Round cap that closes one side of a household robot's knee. One version fits the outside of the right knee and the inside of the left, so 40 are needed a year. Technicians take it off often to reach the joint.

Datum: the knee axis, at the outer face of the thigh's cheek.
- The cheek is 11 mm thick and ends below in a half round of 24 mm radius.
- Two 3 mm dowels stand 4 mm out of it, 12 mm to either side and 19 above the axis.
- On the outside of the knee, a magnet ends 4.5 mm out. An encoder, 22 mm in diameter and 9 long, must face it across 1 to 1.5 mm; its lead leaves sideways.
- On the inside of the knee, a screw head stands 6 mm out.
- The opening in the leg's cover reaches 60.5 mm ahead, 29.5 behind, 42.5 above and 44.5 below.
- It takes knocks and is wiped with a damp cloth; no visible fastener.

The cap combines a domed skin, an encoder seat and snap hooks. Printed PA12 makes them as one piece without a mould, and it is tough enough for hooks that bend at every removal. Paint closes the surface for wiping.

The skin is 2 mm thick, with a bevelled rim. It measures 87 by 84 mm, which leaves about 1.5 mm to the opening. A 44 mm collar rests on the cheek and sets the height.

Two pegs with 3.1 mm holes go over the dowels and stop the cap from turning. Three hooks, each 30° long, grip the cheek's half-round end and catch 0.6 mm behind its inner edge. The cap therefore comes off by hand.

The encoder is bonded to a 20 mm seat under the dome, which puts its face 1.2 mm from the magnet. A 4 mm slot in the collar lets the lead out. The hollow inside the collar clears the screw head on the other knee.

The model, in CadQuery:

```python
"""Knee cap B. The origin is on the knee axis, midway between the thigh's two cheeks; the cheek's outer face, the datum, is z = 38. On the finished piece x points ahead and y up."""

import cadquery as cq

KNEE_Y = 14
KNEE_CAP = ((-3, 41), (-24, 39), (-38, 25), (-45, -2), (-39, -27), (-26, -41), (-3, -43), (20, -40), (35, -26), (42, -2), (36, 24), (20, 38))
CAP_WALL = 2
KNEE_END_R = 24
KNEE_PEG = (12, 19)
KNEE_ENCODER_TOP = 52.7
DOWEL_D = 3  # ISO 2338
KNEE_EAR = (27, 38)


def top(z):
    """A workplane of (x, y) at z, which extrudes toward +z."""
    return cq.Workplane("XY", origin=(0, 0, z))


def hoop(points):
    return cq.Edge.makeSpline(points, periodic=True, parameters=list(range(len(points) + 1)))


def ruled(rings):
    """The solid inside straight bands from ring to ring, with flat ends."""
    hoops = [hoop(r) for r in rings]
    faces = [cq.Face.makeRuledSurface(a, b) for a, b in zip(hoops, hoops[1:])]
    ends = [cq.Face.makeFromWires(cq.Wire.assembleEdges([h])) for h in (hoops[0], hoops[-1])]
    return cq.Solid.makeSolid(cq.Shell.makeShell(faces + ends)).fix()


def cap_ring(edge, z, inset=0):
    """A cap's outline at z, drawn in toward its middle."""
    points = [cq.Vector(u, v, z) for u, v in edge]
    middle = sum(points, cq.Vector()) / len(points)
    return [p - (p - middle).normalized() * inset for p in points]


def joint_cap(edge, skirt, rim, crown, seat, seat_d):
    """A cap with a bevelled rim, a low dome and a collar that seats on the joint."""
    dome_r = 150

    def skin(inset):
        rings = [cap_ring(edge, skirt - inset, inset), cap_ring(edge, rim - inset / 2, inset), cap_ring(edge, rim + 10 - inset / 2, 18 + inset)]
        middle = sum(rings[0], cq.Vector()) / len(edge)
        dome = cq.Workplane("XZ", origin=(middle.x, middle.y, crown - dome_r)).sphere(dome_r - inset)
        return cq.Workplane(obj=ruled(rings)).intersect(dome)

    above = top(rim - 1).circle(seat_d).extrude(20).cut(skin(CAP_WALL / 2))
    collar = top(seat).circle(seat_d / 2).circle(seat_d / 2 - 2).extrude(crown - seat).cut(above)
    return skin(0).cut(skin(CAP_WALL)).union(collar)


def make_knee_cap_a():
    """Two dowels place it on the thigh's cheek, and three fingers snap round the cheek's end."""
    (inner, outer), r = KNEE_EAR, KNEE_END_R + 0.1
    finger = (
        cq.Workplane("XZ")
        .polyline([(r - 3, outer + 1), (r, outer + 1), (r, inner + 0.1), (r - 0.7, inner - 0.6), (r + 0.5, inner - 3), (r + 2.4, inner - 3), (r + 2.4, outer + 5), (r - 3, outer + 5)])
        .close()
        .revolve(30, (0, 0, 0), (0, 1, 0))
    )
    cap = joint_cap([(y - KNEE_Y, z) for y, z in KNEE_CAP], 45, 48, 58, outer, 44)
    cap = cap.cut(top(outer).rect(50, 4).extrude(4))  # for the encoder's lead
    cap = cap.union(top(KNEE_ENCODER_TOP).circle(10).extrude(2.4))  # its seat
    cap = cap.cut(top(KNEE_ENCODER_TOP).circle(11.5).extrude(-5))
    for angle in (220, 275, 330):
        cap = cap.union(finger.rotate((0, 0, 0), (0, 0, 1), angle - 15))
    x, y = KNEE_PEG
    pegs = top(outer).pushPoints([(-x, y), (x, y)])
    cap = cap.union(pegs.circle(4).extrude(11))
    return cap.cut(pegs.circle((DOWEL_D + 0.1) / 2).extrude(5, combine=False))


piece = make_knee_cap_a()

result = piece.mirror("YZ")
```
